A robot's elbow housing is cut off by a flat, slanting face, so that a motor and the cable loop can be reached. This part closes the cut and completes the housing.

Datum: the middle of the four threads on that face, x toward the forearm, z outward.
- M4 threads at (±28, ±41).
- The housing's outline at the face runs from x = -68 to +67 and is 104 mm wide. From x = -45 to -3 the elbow's pivot barrels add a flat ledge, 6 mm wide, outside each flank. The housing's edges along the flanks are rounded at about 22 mm.
- The housing's surfaces arrive at the face leaning inward, at 45° to it at the -x end and 48° at the +x end.
- With the arm straight, the upper arm passes 2.5 mm outside the continued line of the -x surface.
- The cable loop reaches z = 30 near x = -21.
- Gasket: 2 mm foam, held at 1.4 mm.
- Washed daily, IP67. 400 a year.

With only 2.5 mm to the upper arm, the cover can't stand proud of the housing. It simply carries the housing's surfaces on and rounds them over at the top, 40 mm above the face. The wall is 4 mm, which leaves the cable loop more than 3 mm of room.

That double-curved shell would be slow to mill from solid and too dear to tool as a die casting at 400 a year. It is sand cast in A356 over a core, and only the rim and screw places are machined.

The screws lie under the sloping flanks. Each goes down an 8 mm bore, wide enough for an M4 cap head, to a seat 7 mm above the rim. Bosses, 14 mm wide at the rim and about 16 mm under the top, close these bores off from the inside. They can hold water after washing, the price of a flush outside. Lands 7 mm across stand 1.4 mm below the rim and bear on the housing, so the gasket is squeezed evenly.

The part in CadQuery (millimetres):

```python
"""Elbow cover. Its rim lies on z = 0, which is 1.4 mm above the housing's face; x and y are as on that face."""

import math
import cadquery as cq

LEFT, RIGHT = 1, -1
SIDES = (LEFT, RIGHT)
STOCK, DRAFT, PRINT = 2, 1.2, 12  # machining stock, draft, and how far a core stands out of its casting
COVER_WALL = 3.5
GASKET = 1.4
LAND = 7
RIM_STOCK = STOCK + GASKET
CLEAR = {3: 3.4, 4: 4.5, 5: 5.5, 6: 6.6, 8: 9}
FOOT = 200
BOX_SEAT = 7  # thickness under the screw heads, from the rim up
NECK_HALF = 52
NECK_EDGE = 22
ELBOW_PROFILE = ((120, 27, 26), (120, 72, 26), (12, 23, 81), (-21, 44, 49), (-38, -4, 32), (30, -29, -30))
SEAM_ANGLE, SEAM_DISTANCE, SEAM_MID = 45, 55, 24


def polar(r, degrees):
    return r * math.cos(math.radians(degrees)), r * math.sin(math.radians(degrees))


def both(*points):
    """Points and their images across the x axis."""
    return [(x, side * y) for x, y in points for side in (SIDES if y else (1,))]


def corners(length, width):
    return both((length / 2, width / 2), (-length / 2, width / 2))


def outline(plane, rounds, inset=0):
    """The wire of tangents and arcs round circles (x, y, r), anticlockwise; a negative r is a hollow."""
    rounds = [(x, y, r - inset) for x, y, r in rounds]
    pairs = list(zip(rounds, rounds[1:] + rounds[:1]))
    normals = [
        math.degrees(math.atan2(b[1] - a[1], b[0] - a[0]) - math.acos((a[2] - b[2]) / math.dist(a[:2], b[:2])))
        for a, b in pairs
    ]

    def on(c, angle):
        x, y = polar(c[2], angle)
        return c[0] + x, c[1] + y

    wire = plane.moveTo(*on(rounds[0], normals[-1]))
    for k, (a, b) in enumerate(pairs):
        come, go = normals[k - 1], normals[k]
        turn = (go - come) % 360 if a[2] > 0 else -((come - go) % 360)
        wire = wire.threePointArc(on(a, come + turn / 2), on(a, go)).lineTo(*on(b, go))
    return wire.close()


def drafted(plane, rounds, height, taper, inset=0):
    """A solid on an outline that narrows by the taper over its height."""
    narrowing = abs(height) * math.tan(math.radians(taper))
    base = outline(plane, rounds, inset)
    return outline(base.workplane(offset=height), rounds, inset + narrowing).loft(ruled=True)


ELBOW_SCREWS = corners(56, 82)


def elbow_body(inset=0):
    """The rounded housing along the forearm's axis, which runs on over this cover, seen from the cover's rim."""
    return (
        drafted(cq.Workplane("XZ"), ELBOW_PROFILE, NECK_HALF - inset, DRAFT, inset)
        .faces("<Y")
        .edges()
        .fillet(NECK_EDGE - inset)
        .mirror("XZ", union=True)
        .rotate((0, 0, 0), (0, 1, 0), SEAM_ANGLE)
        .translate((-SEAM_MID, 0, -SEAM_DISTANCE - GASKET))
    )


def elbow_cover_skin():
    width = 2 * NECK_HALF - 0.05 - 2 * RIM_STOCK * math.tan(math.radians(DRAFT))
    return elbow_body().intersect(cq.Workplane("XY").rect(FOOT, width).extrude(NECK_HALF, taper=DRAFT))


def elbow_cover_room():
    room = elbow_body(COVER_WALL + 0.5)
    for x, y in ELBOW_SCREWS:
        top = cq.Workplane("XY", origin=(0, 0, 45))
        room = room.cut(drafted(top, [(x, y, 17 / 2), (x, 2 * y, 17 / 2)], -45 - PRINT / 2, 2))
    return room


skin = elbow_cover_skin()
room = elbow_cover_room()

# gasket face
lands = cq.Workplane("XY", origin=(0, 0, -GASKET)).pushPoints(ELBOW_SCREWS).circle(LAND / 2).extrude(GASKET)

# screw holes
holes = (
    cq.Workplane("XY", origin=(0, 0, -GASKET))
    .pushPoints(ELBOW_SCREWS)
    .circle(CLEAR[4] / 2)
    .extrude(GASKET + BOX_SEAT + 0.5)
)

# screw pockets
pockets = cq.Workplane("XY", origin=(0, 0, BOX_SEAT)).pushPoints(ELBOW_SCREWS).circle(8 / 2).extrude(26 + 3.5)

result = skin.cut(room).union(lands).cut(holes).cut(pockets)
```
